Two of these halves close the magnetic path of a choke that lifts solar voltage.

- The choke has 0.42 mH and 48 turns, split over two coils side by side. It carries 40 A with 15 A of ripple at 32 kHz.
- The coils' axes are parallel, 29 mm apart. Each coil is 44 mm long, with a 1 mm end plate at both ends, and has a bore of 14 × 33 mm.
- Spacers and blocks totalling 5.4 mm stand between the halves in each leg.
- A steel strap, 0.3 mm thick, holds the halves together. The potted choke has 77.6 mm of room along the axes.
- They must not saturate at the peak of the current.
- 40,000 halves a year.

Peak current is 40 + 7.5 = 47.5 A. Filling the bores with legs of 13 × 32 mm gives 416 mm², and the flux density is 0.42 mH × 47.5 / (48 × 416 mm²) = 1.0 T. Ribbon fills about 80% of that section, so the iron sees some 1.25 T. Ferrite saturates at about a third of this and would need far thicker legs. Amorphous iron ribbon takes the flux, and its thin layers keep losses low at 32 kHz.

The ribbon is wound 13 mm thick round a mandrel with 2 mm corners, impregnated, cut in two and ground on the cut faces.

On the inside the legs are 22.5 mm long. Two of them with the 5.4 mm between make a window 50.4 mm long for 46 mm of coil and plates. The window is 16 mm wide. A half is 35.5 mm long and the pair 76.4 mm, which with the strap just fits the room.

The part in CadQuery (millimetres):

```python
"""Boost C-core."""

import cadquery as cq

build = 13
strip = 32
stub = 22.5
wound = 6  # a winding's build
CORE_R = 2
SLEEVE_PLAY = 0.5
SLEEVE_T = 1
COIL_GAP = 1


def c_section(length, h, r):
    """A block from the cut faces at x = 0, rounded at its far end."""
    return (
        cq.Workplane("XY")
        .box(length, h, strip, centered=(False, True, True))
        .edges("|Z and >X")
        .fillet(r)
    )


coil_width = build + 2 * (SLEEVE_PLAY + SLEEVE_T + wound)
leg_y = (coil_width + COIL_GAP) / 2

window = c_section(stub, 2 * leg_y - build, CORE_R)
core = c_section(stub + build, 2 * leg_y + build, CORE_R + build).cut(window)

result = core
```
